On each rotor of a toy quadcopter, something must join the steel shaft to a propeller that the owner can replace with one small screw.

Datum: the top face of the upper shaft bush, 3 mm across. The shaft rises 6.0 mm above it. Its top 4 mm are reduced and knurled, 1.36 mm over the crests; below that it is 1.46 mm. At rest the rotor's weight comes down on the bush through your part; with the shaft at the height given, leave 0.2 mm between the two.

The propeller's hub is up to 6 mm across and will be shaped inside to suit your seat. Its 1.5 mm tapping screw crosses the axis 8.2 mm above the datum. Stay below 12 mm.

Torque is 5.3 mN m in flight and 21 when the blade is held; lift is 0.46 N. The part stays on the shaft for life. Annual need: 800,000.

Torque should pass by shape, so that the owner's screw only keeps the propeller from lifting off. The seat is a hexagon, 3.3 mm across flats, which tapers upward by its draft and lets the hub slide on. It ends 11.2 mm above the bush.

Acetal slides well on the bush and holds a press fit, and injection moulding forms the blind bore and the cross hole with two pins. A collar 4.6 mm across and 0.8 high is the bearing face and the propeller's stop.

The bore follows the shaft: 1.45 mm for the plain part, then 1.27 mm, where the knurl bites. Held still, the knurl carries 21 / 0.68 = 31 N round its surface, or 1.8 MPa over 17 mm².

The screw's 1.2 mm pilot crosses solid plastic, 1.6 mm above the shaft's end, with 1.2 mm of wall beside it at the axis and less toward the flats.

The model, in build123d:

```python
"""Propeller adapter. Each z is a height above the floor that the craft stands on; the bush's top face, the brief's datum, is at SLEEVE_TOP, z = 89.8."""

import math
from build123d import *

PILOT = 1.2
BITE = 0.09
SNUG = 0.01
SHAFT_D, SHAFT_L, SHAFT_Z, KNURL_L = 1.46, 30, 65.8, 4
TOP_KNURL_D = 1.36
FLOAT = 0.2
SLEEVE_TOP = 89.8
ADAPTER_Z, ADAPTER_TOP, ADAPTER_AF, COLLAR_D, COLLAR_H = SLEEVE_TOP + FLOAT, 101, 3.3, 4.6, 0.8
CROSS_SCREW_Z = 98
HUB_D = 5.9


def tan(degrees):
    return math.tan(math.radians(degrees))


def frustum(first, second):
    """The flat-sided solid between two like polygons."""
    sides = [[first[k - 1], first[k], second[k], second[k - 1]] for k in range(len(first))]
    return Solid(Shell([Face(Wire.make_polygon(corners)) for corners in (first, second, *sides)])).fix()


def hexagon(across_flats, z0, z1):
    """The propeller's seat: two flats face along y, and it tapers upward by its draft."""
    return frustum(*([Vector((across_flats - 2 * (z - ADAPTER_Z) * tan(0.6)) / math.sqrt(3), 0, z).rotate(Axis.Z, 60 * k) for k in range(6)] for z in (z0, z1)))


with BuildPart() as adapter:
    with Locations((0, 0, ADAPTER_Z)):
        Cylinder(COLLAR_D / 2, COLLAR_H, align=(Align.CENTER, Align.CENTER, Align.MIN))
    add(hexagon(ADAPTER_AF, ADAPTER_Z + COLLAR_H, ADAPTER_TOP))
    chamfer(adapter.edges().group_by(Axis.Z)[-1], 0.3)
    with Locations(Pos(0, 0, ADAPTER_Z) * Rot(180, 0, 0)):
        depth = SHAFT_Z + SHAFT_L - ADAPTER_Z
        CounterSinkHole((SHAFT_D - SNUG) / 2, SHAFT_D / 2 + 0.15, depth - KNURL_L, 60)
        Hole((TOP_KNURL_D - BITE) / 2, depth)
    with Locations(Pos(0, 0, CROSS_SCREW_Z) * Rot(90, 0, 0)):
        Cylinder(PILOT / 2, HUB_D, mode=Mode.SUBTRACT)

result = adapter.part
```
